Six legs hold up the frame of a pallet stocker beside a lathe. Each stands on a 60 x 60 mm foot plate whose top is 116 mm above the floor, and is welded under a 60 mm wide cross member at 830 mm. A rail 60 wide and 80 high is welded between each pair of legs, from 190 to 270 mm above the floor.

Count on 5 kN on one leg when the floor is uneven.

The two front legs also carry a removable sheet panel. It is held by M6 screws on the legs' middle line, 320 and 730 mm above the floor, and comes off for work on the gearmotor. Coolant runs down the outside. We need 720 legs a year.

Load doesn't size this leg. A 60 x 60 x 3 mm square tube has 660 mm² of steel, so 5 kN is about 8 N/mm². I choose 60 mm because it meets the foot plate and the cross member edge to edge, which makes for simple welds all round.

The tube is sawn square at 714 mm, the distance between plate and member. There is nothing else to form.

A 3 mm wall would give an M6 screw only three turns of thread, too few for a panel that comes off often. So two 9 mm holes, 204 and 614 mm from the lower end, take blind rivet nuts.

Only the front pair needs them, but all six legs are drilled alike. That leaves two unused holes in each of the other four and saves keeping a second kind. Left open, these eight holes would let coolant into the tubes, where it would stand on the foot plates and rust the steel from inside. So I close each with an oil-resistant rubber plug for a 9 mm hole in a 3 mm wall, pushed in after painting. The plugs are bought; the model below is the bare leg.

The part in build123d (millimetres):

```python
"""Leg, upright; z = 0 is its lower end, 116 mm above the floor, and its front faces -y."""

import math
from build123d import *

CROSS = (60, 3)
CROSS_Z = (830, 890)
LEG_BOTTOM = 100
LEG_PLATE_T = 16
PEDESTAL_SCREW_Z = (320, 730)
RIVET_NUT = (9, 14)
FRONT = (0, -1, 0)
CUT = Mode.SUBTRACT
ON_TOP, HANGING = (Align.CENTER, Align.CENTER, Align.MIN), (Align.CENTER, Align.CENTER, Align.MAX)


def facing(way, points):
    """Seats for screws or holes, each with its z out of the face."""
    return [Plane(point, z_dir=way).location for point in points]


def drill(seats, d, depth, skip=0, point=False):
    """Holes that begin skip under the seats; a blind one may end in the drill's point."""
    with Locations([seat * Pos(0, 0, -skip) for seat in seats]):
        Cylinder(d / 2, depth, align=HANGING, mode=CUT)
    if point:
        with Locations([seat * Pos(0, 0, -skip - depth) * Rot(180, 0, 0) for seat in seats]):
            Cone(d / 2, 0, d / 2 / math.tan(math.radians(59)), align=ON_TOP, mode=CUT)


def box_tube(w, h, wall, length, plane=Plane.XY):
    with BuildSketch(plane, mode=Mode.PRIVATE) as section:
        RectangleRounded(w, h, 2 * wall)
        RectangleRounded(w - 2 * wall, h - 2 * wall, wall, mode=CUT)
    extrude(section.sketch, length)


bottom = LEG_BOTTOM + LEG_PLATE_T
with BuildPart() as leg:
    box_tube(CROSS[0], CROSS[0], CROSS[1], CROSS_Z[0] - bottom)
    # For rivet nuts in the two front legs; in the other four, rubber plugs close these holes after painting.
    drill(facing(FRONT, [(0, -CROSS[0] / 2, z - bottom) for z in PEDESTAL_SCREW_Z]), RIVET_NUT[0], CROSS[1])

result = leg.part
```
